- One of two contacts under a robot vacuum through which its dock charges it: 19 V, 0.6 A.
- It lies on the outside of a plastic floor 3 mm thick. Two slots, 1.2 × 4.4 mm with centres 16.2 apart, lead inside, where a wire is soldered on.
- The dock's sprung pin may land up to 5 mm off centre in any direction.
- It docks about once a day, over damp floors, and thresholds rub along the underside.
- It must stay put without loose pieces.
- 120,000 a year.

A pin that lands 5 mm off centre needs a face of more than 10 mm each way, so the plate measures 13 × 12, of which 12.4 × 11.4 stays flat inside its rounded edges. Brass 0.4 thick conducts 0.6 A easily, solders well and folds without cracking. Nickel plating keeps the face clean on damp floors.

The plate holds itself. A tab 4 wide at each side turns up through its slot and is folded inward over the 3 mm floor, which clamps the plate without a screw or glue. The wire is soldered to the end of one tab while this still stands upright, 3 above the floor's inside, with a heat-sink clip below the joint; an iron on the folded tab would soften the plastic that it clamps. Inside bend radii equal the thickness. The slots' inner edges lie only 0.1 from the tabs, so sharp corners there would reach 0.1 into the bends and keep the plate from lying flat. The floor's designer is therefore asked for a chamfer of 0.3 on these edges, on both faces of the floor, before its mould is cut: it takes the corners back to where the bends start.

At this volume a progressive die blanks the plate and bends the tabs upright, and only the last fold is made after fitting. The face stands just 0.4 proud of the floor, but even such a step, left square, scrapes thresholds and can catch on them. So the die also rounds the face's outer edges by 0.3, which leaves only 0.1 upright beside the floor. The tabs' roots stay square, but they lie 4 behind the face's front and rear edges, which lift the robot over a threshold first.

The model, in FreeCAD:

```python
"""Charging plate. Its two tabs pass through the floor and are folded over inside."""

import FreeCAD as App
import Part
from FreeCAD import Vector

UNDER = 9.5
FLOOR = 12.5
CONTACT = (16, 12)
CONTACT_T = 0.4
CONTACT_TAB = 4


def panel(w, h, z0, z1, r):
    """A plate centred on the z axis, with its upright edges rounded."""
    body = Part.makeBox(w, h, z1 - z0, Vector(-w / 2, -h / 2, z0))
    upright = [e for e in body.Edges if abs(e.Vertexes[0].Z - e.Vertexes[1].Z) > 1e-4]
    return body.makeFillet(r, upright)


def loop(x, z0, z1, r):
    """A block as wide as the tabs, from -x to x, with its edges along y rounded."""
    body = Part.makeBox(2 * x, CONTACT_TAB, z1 - z0, Vector(-x, -CONTACT_TAB / 2, z0))
    along = [e for e in body.Edges if abs(e.Vertexes[0].Y - e.Vertexes[1].Y) > 1e-4]
    return body.makeFillet(r, along)


t, half, rise, tip = CONTACT_T, CONTACT[0] / 2, FLOOR - UNDER, 2.5
x = half - t / 2  # 0.1 from the slots' inner edges, which need chamfers of 0.3 to clear the bends
end = x - 1.5 * t - tip

# The strip is bent to a radius of 1.5 * t at its middle, and open between the ends of the tabs
strip = loop(x + t / 2, -t, rise + t, 2 * t).cut(loop(x - t / 2, 0, rise, t))
gap = Part.makeBox(2 * end, 2 * CONTACT_TAB, rise, Vector(-end, -CONTACT_TAB, rise / 2))
strip = strip.cut(gap)

plate = panel(CONTACT[0] - 3, CONTACT[1], -t, 0, 1)
bottom = [e for e in plate.Edges if abs(e.CenterOfMass.z + t) < 1e-4]
plate = plate.makeFillet(0.3, bottom)  # thresholds slide over its rounded edges

result = strip.fuse(plate).removeSplitter()
Part.show(result)
```
